The plastic hood over a robot's elbow motors is open on its left. Close it against dust and fingers; the motors' cables lie inside.

Datum is the elbow's axis, given as (forward, up) in mm. The hood's rim runs through (118, 130), (118, 298), (-146, 298), (-228, 146), (-228, -40), (-190, -82) and (-110, -101), and ends beside the ring at about (-72, -110). A bearing ring, 254 mm across on the axis, stands out through the same plane, and belongs to the same casting, so nothing turns against the cover. Ahead of the axis the ring runs out into a shoulder of that casting, which stands out too and ends 122 to 127 mm up. The upper arm's stop lug swings past outside, 16 mm from the rim's plane.

The casting offers M6 threads at (108, 272), (108, 160), (-49, 133), (-129, 60) and (-132, -53). Three brackets in the hood offer M5 at (-200, -14), (-200, 122) and (-116, 270). All these faces are level with the rim.

There is no load but a knock or a hand. It is in plain view beside the painted arm. 1,500 a year.

All the fixing faces lie in one plane, so a flat plate does the job with no bends. It is laser cut from 2 mm S235, its outer edge broken, then powder coated. It weighs about 1.2 kg.

The outside follows the hood's rim, so the two edges finish flush. The inside has to go round the bearing ring. Two arcs of 126 mm radius, joined by a short straight, and a long straight above the casting's shoulder keep the edge about 130 mm or more from the axis, and the ring's radius is 127 mm. That 3 mm gap takes up the casting's tolerance and the coating. Along the shoulder it widens to almost 8 mm, but there the casting lies 2 mm behind the plate and stops a finger.

At the lower rear the plate runs out in a narrow tip between rim and ring. If it left the rim at (-110, -101) and cut across to (-94, -90), a hole about 12 mm across would stay open between plate, ring and hood, enough for a fingertip. So the outer edge runs on along the rim to (-84, -107), and the inner edge, still 130 mm from the axis, to (-81, -102); that leaves about 5 mm. Dust would still get in there and through the gap round the casting, so a bead of silicone sealant goes along the whole inner edge and round the tip once plate and hood are on. Under the ring, forward of (-72, -110), the hood itself stands 5 mm or more clear of the casting, out of the plate's reach. From the plate's tip on, that gap is packed with foam strip and sealed too, or dust would still get in. To take the plate or the hood off, the sealant has to be cut, and laid afresh afterwards.

Five 6.6 mm holes take the casting's M6 screws and three 5.5 mm holes the brackets' M5. Their heads stand at most 8 mm off the rim's plane, which leaves 8 mm to the upper arm's lug. The brackets matter because the rear edge lies some 100 mm from the nearest casting thread; they tie it to the hood, so a 2 mm sheet doesn't flap or gape there.

CAD program (CadQuery, mm):

```python
"""Side plate.

The elbow's axis runs through the origin.
The plate is built with x up, y forward and z to the left, and lies on the hood's rim at z = 92.
"""

import math
import cadquery as cq

CLEARANCE = {5: 5.5, 6: 6.6}


def ring(circle, angles, centre=(0, 0)):
    """Spots on a pitch circle at these angles."""
    return [(centre[0] + circle / 2 * math.cos(math.radians(a)), centre[1] + circle / 2 * math.sin(math.radians(a))) for a in angles]


COVER_WALL = 3.5
HOOD_RIM = 92
THICK = 2
RING_LUGS = ring(284, (-20, -65, -112))
SIDE_PLATE_SCREWS = [(272, 108), (160, 108), *RING_LUGS]
HOOD_REAR = -228
HOOD_TOP = 298
ANGLE_HOLE = 24
ANGLE_FEET = [
    (-14, HOOD_REAR + COVER_WALL + ANGLE_HOLE),
    (122, HOOD_REAR + COVER_WALL + ANGLE_HOLE),
    (HOOD_TOP - COVER_WALL - ANGLE_HOLE, -116),
]
# Its tip at the lower rear keeps fingers out between rim and ring; sealant along the inner edge keeps dust out
SIDE_PLATE = [  # corners (a, b, radius)
    (130, 118, 4),
    (HOOD_TOP, 118, 6),
    (HOOD_TOP, -146, 10),
    (146, HOOD_REAR, 10),
    (-40, HOOD_REAR, 10),
    (-82, -190, 10),
    (-107, -84, 2),
    (-102, -81, 2),
    (-38, -161, 126),
    (130, -83, 126),
]

plate = (
    cq.Workplane("XY", origin=(0, 0, HOOD_RIM))
    .polyline([(a, b) for a, b, _ in SIDE_PLATE])
    .close()
    .extrude(THICK)
)
for a, b, r in SIDE_PLATE:
    corner = cq.selectors.NearestToPointSelector((a, b, HOOD_RIM + THICK / 2))
    plate = plate.edges("|Z").edges(corner).fillet(r)

for spots, d in ((SIDE_PLATE_SCREWS, CLEARANCE[6]), (ANGLE_FEET, CLEARANCE[5])):
    plate = plate.faces(">Z").workplane(origin=(0, 0, 0)).pushPoints(spots).hole(d)

result = plate
```
